A 22 g toy helicopter needs a metallic silver hood over its cabin roof, light and smooth enough to be gripped by a child's fingers. Taking the mast as x = y = 0, x aft and z up from the floor, it covers a barrel of 12 mm radius with its axis at z 27, starts behind a collar that ends at x -22.5 (25 mm wide, and it may overlap the collar's sides), and meets a fairing with two round pads at z 41, centred at x 6.9, y ±6.4. It is held by two 1.4 mm screws with 2.7 mm heads, into posts at x -11.9 (top at z 42.8) and x 6.9 (top at z 45.4); a fixed mast tower, 3.1 mm thick at z 46.5 and 2.9 mm above, passes through it, and the rotor sweeps just above z 51. The rotor hubs are pressed on above the hood, so it doesn't come off: once unscrewed, it is lifted a few millimetres up the mast to reach a body screw at x -16, z 36. Yearly need: 300,000.

Silver means paint, and ABS holds paint well, so the hood is an ABS moulding, sprayed afterwards. A 0.9 mm wall keeps it light.

The shape is three forms run together: a sloping brow at the front, a drum of 8.1 mm radius round the mast, and a turret across the rear that stands on the fairing's pads. The turret peaks at z 49.1, about 2 mm below the rotor's sweep. Outer edges are rounded by 0.9 to 1.3 mm for fingers.

Each screw sits in a 3.4 mm well whose 0.9 mm floor rests on its post, so tightening doesn't bend the skin. The mast hole is 3.4 mm. It begins at z 47.1, above the tower's 3.1 mm part, so it leaves 0.25 mm all round the 2.9 mm part and lets the loosened hood slide up the mast. The lower edge sweeps down into two cheeks beside the barrel. Where they lie over the collar, their inner faces are set back by up to 0.16 mm. With the full wall they would be 24.5 mm apart inside at z 29, and the collar is 24.7 mm wide there, so each would overlap it by 0.1 mm. Set back, each clears it by 0.06 mm and keeps a wall of 0.8 mm. All hollows open downward and the wells upward, so a plain two-part mould makes it.

The part in FreeCAD (millimetres):

```python
"""Cowl hood."""

import math
import FreeCAD as App
import Part
from FreeCAD import Vector

wall = 0.9
draft = 1.0
free = 0.1  # between faces that slide on each other
axis_z = 27
barrel_r = 12
clear_d = 1.55
cowl_screws = [(-11.9, 43.7), (6.9, 46.3)]  # x, z of the head's seat
cowl_boss_w = 3
hood_section = [(13.7, 25), (12.1, 35), (9.4, 44.7)]  # y, z
hood_inside = [(12.75, 25), (11.15, 35), (8.7, 43.8)]
cheek_inside = [(12.8, 25), (12.41, 29), (12.09, 31)]  # set back where the cheeks lie over the collar
hood_crown, hood_edge_r, hood_arch_l = 45.3, 0.9, 4
hood_front, hood_rear = [(-22.3, 38.6), (-18.8, 45.3)], -3.9  # the front slope passes through these
hood_hem = [(-22.25, 39.5), (-22.45, 30.2), (-26.3, 27), (-25.9, 26), (-22.7, 26), (-18.6, 29.9, 8), (-13.6, 36.3),
            (-10.9, 37.1), (-10.3, 39.2, 1.8), (-8.8, 40.15)]
hood_bevel = [(13.7, 26.9), (13.35, 26)]  # y, z: at the tip of each cheek
hood_rim_z = hood_hem[-1][1]
drum_x, drum_r, drum_top, drum_edge_r = -0.8, 8.1, 48, 1.3
turret_x, turret_y, turret_r, turret_foot = 6.9, 6.4, 2.85, 41
turret_crown, turret_side_y, turret_side_z, turret_edge_r = 49.1, 9.65, 48, 1.2
mast_hole_d, cowl_well_d = 3.4, 3.4
plinth_r = 3.2


def lean(length, angle=draft):
    return length * math.tan(math.radians(angle))


mast_at = (0, 0)
UP = Vector(0, 0, 1)
DOWN = Vector(0, 0, -1)
LEFT = Vector(0, -1, 0)
AFT = Vector(1, 0, 0)
FAR = 30  # a cut that goes right through


def flank(y):
    """The plane at y, drawn in x and z."""
    return lambda x, z: Vector(x, y, z)


def station(x):
    """The plane at x, drawn in y and z."""
    return lambda y, z: Vector(x, y, z)


def to_left(points):
    return [(-y, z) for y, z in points]


def both_sides(points):
    return [*points, *to_left([p for p in points if p[0]])[::-1]]


def line(a, b):
    return Part.LineSegment(a, b).toShape()


def arc(a, b, c):
    return Part.Arc(a, b, c).toShape()


def polygon(plane, points):
    """A closed outline; a third number rounds that corner."""
    corners = [plane(*p[:2]) for p in points]
    stops = []
    for i, p in enumerate(points):
        corner = corners[i]
        if len(p) == 3:
            radius = p[2]
            back = (corners[i - 1] - corner).normalize()
            ahead = (corners[(i + 1) % len(corners)] - corner).normalize()
            half = back.getAngle(ahead) / 2
            middle = (back + ahead).normalize()
            reach = radius / math.tan(half)
            stops.append((corner + back * reach,
                          corner + middle * (radius / math.sin(half) - radius),
                          corner + ahead * reach))
        else:
            stops.append((corner,))
    edges = []
    for stop, following in zip(stops, stops[1:] + stops[:1]):
        if len(stop) == 3:
            edges.append(arc(*stop))
        edges.append(line(stop[-1], following[0]))
    return Part.Face(Part.Wire(edges))


def cone(x, z, d, length, way):
    """A drafted pin that stands at x, z with diameter d and narrows along way."""
    return Part.makeCone(d / 2, d / 2 - lean(length), length, Vector(x, 0, z), way)


def slot(z, r):
    """The turret's outline at z, with ends of radius r."""
    x, y = turret_x, turret_y
    return Part.Wire([
        line(Vector(x + r, -y, z), Vector(x + r, y, z)),
        arc(Vector(x + r, y, z), Vector(x, y + r, z), Vector(x - r, y, z)),
        line(Vector(x - r, y, z), Vector(x - r, -y, z)),
        arc(Vector(x - r, -y, z), Vector(x, -y - r, z), Vector(x + r, -y, z)),
    ])


def band(plane, one, other):
    """The area between two arcs of three points each."""
    one = [plane(*p) for p in one]
    other = [plane(*p) for p in other]
    return Part.Face(Part.Wire([arc(*one), line(one[2], other[2]), arc(*other[::-1]), line(other[0], one[0])]))


def hood_form(inset):
    """Brow, drum and turret of the hood, before the hem is cut; with an inset, the hollow in them."""
    side = hood_inside if inset else hood_section
    (x0, z0), (x1, z1) = hood_front
    slope = (x1 - x0) / (z1 - z0)
    low, shift = side[0][1], inset * math.hypot(1, slope)
    foot = hood_rim_z - 2

    plane = station(-FAR)
    right = [plane(*p) for p in side]
    left = [plane(*p) for p in to_left(side)]
    section = Part.Face(Part.Wire([
        arc(*right),
        arc(right[2], plane(0, hood_crown - inset), left[2]),
        arc(*left[::-1]),
        line(left[0], right[0]),
    ]))
    profile = [(x0 + shift + slope * (low - 1 - z0), low - 1), (x1 + shift + slope, z1 + 1),
               (hood_rear - inset, z1 + 1), (hood_rear - inset + lean(z1 - low + 2, 2 * draft), low - 1)]
    brow = section.extrude(AFT * (2 * FAR)).common(polygon(flank(FAR), profile).extrude(LEFT * (2 * FAR)))
    if not inset:
        brow = brow.makeFillet(hood_edge_r, [e for e in brow.Edges if e.CenterOfMass.z > low + 1])

    drum = cone(drum_x, foot, 2 * (drum_r - inset), drum_top - inset - foot, UP)
    drum = drum.makeFillet(drum_edge_r - inset, [max(drum.Edges, key=lambda e: e.CenterOfMass.z)])
    drum = drum.common(Part.makeBox(2 * FAR, 2 * FAR, 2 * FAR, Vector(turret_x - 2 * FAR, -FAR, 0)))

    height = turret_crown + 1 - foot
    r = turret_r - inset
    turret = Part.makeLoft([slot(foot, r), slot(foot + height, r - lean(height))], True, True)
    roof = [(y, z - inset) for y, z in both_sides([(turret_side_y, turret_side_z), (0, turret_crown)])]
    turret = turret.cut(band(station(-FAR), roof, [(y, z + FAR) for y, z in roof]).extrude(AFT * (2 * FAR)))
    if not inset:
        top = max(turret.Faces, key=lambda f: f.CenterOfMass.z)
        turret = turret.makeFillet(turret_edge_r, top.Edges)

    return brow.fuse(drum).removeSplitter().fuse(turret).removeSplitter()


def hood_hem_cut(points):
    """All that lies under the hood's lower edge."""
    outline = [*points, (FAR, hood_rim_z), (FAR, 0), (points[0][0], 0)]
    under = polygon(flank(FAR), outline).extrude(LEFT * (2 * FAR))
    plinth_x = turret_x - plinth_r
    tools = [Part.makeBox(FAR - plinth_x, 2 * FAR, turret_foot - hood_rim_z, Vector(plinth_x, -FAR, hood_rim_z))]
    bevel = [*hood_bevel, (FAR, hood_bevel[1][1]), (FAR, hood_bevel[0][1])]
    for side in (bevel, to_left(bevel)):
        tools.append(polygon(station(points[0][0]), side).extrude(AFT * FAR))
    return under.multiFuse(tools).removeSplitter()


def hood_wells():
    wells = []
    for x, seat in cowl_screws:
        depth = turret_crown + 1 - seat
        well = cone(x, seat + depth, cowl_well_d + 2 * lean(depth), depth, DOWN)
        wells.append(well.fuse(Part.makeCylinder(clear_d / 2, wall, Vector(x, 0, seat), DOWN)))
    wells.append(Part.makeCylinder(mast_hole_d / 2, 1 + wall, Vector(*mast_at, drum_top + 1), DOWN))
    return wells


def hood_hollow():
    (x0, z0), (x1, z1) = hood_hem[:2]
    hollow = hood_form(wall)
    cheeks = band(station(-FAR), cheek_inside, to_left(cheek_inside))
    hollow = hollow.fuse(cheeks.extrude(AFT * (FAR + x1 + wall / 2))).removeSplitter()
    for x, seat in cowl_screws:
        hollow = hollow.cut(cone(x, seat + cowl_boss_w, cowl_well_d + 2 * wall, cowl_boss_w + wall, DOWN))
    front = polygon(flank(FAR), [(-FAR, z1), (x1 + wall, z1), (x0 + wall, z0), (-FAR, z0)])
    hollow = hollow.cut(front.extrude(LEFT * (2 * FAR)))
    arch = station(x1 - free)
    arch_r, arch_z = barrel_r + free, z1 - 1
    arch_y = math.sqrt(arch_r ** 2 - (arch_z - axis_z) ** 2)
    ends = arch(arch_y, arch_z), arch(-arch_y, arch_z)
    opening = Part.Face(Part.Wire([arc(ends[0], arch(0, axis_z + arch_r), ends[1]), line(ends[1], ends[0])]))
    return hollow.fuse(opening.extrude(AFT * hood_arch_l)).removeSplitter()


def make_hood():
    hood = hood_form(0)
    hood = hood.cut(hood_hollow())
    hood = hood.cut(hood_hem_cut([(-FAR, hood_hem[0][1]), *hood_hem]))
    for well in hood_wells():
        hood = hood.cut(well)
    return hood.removeSplitter()


result = make_hood()
Part.show(result)
```
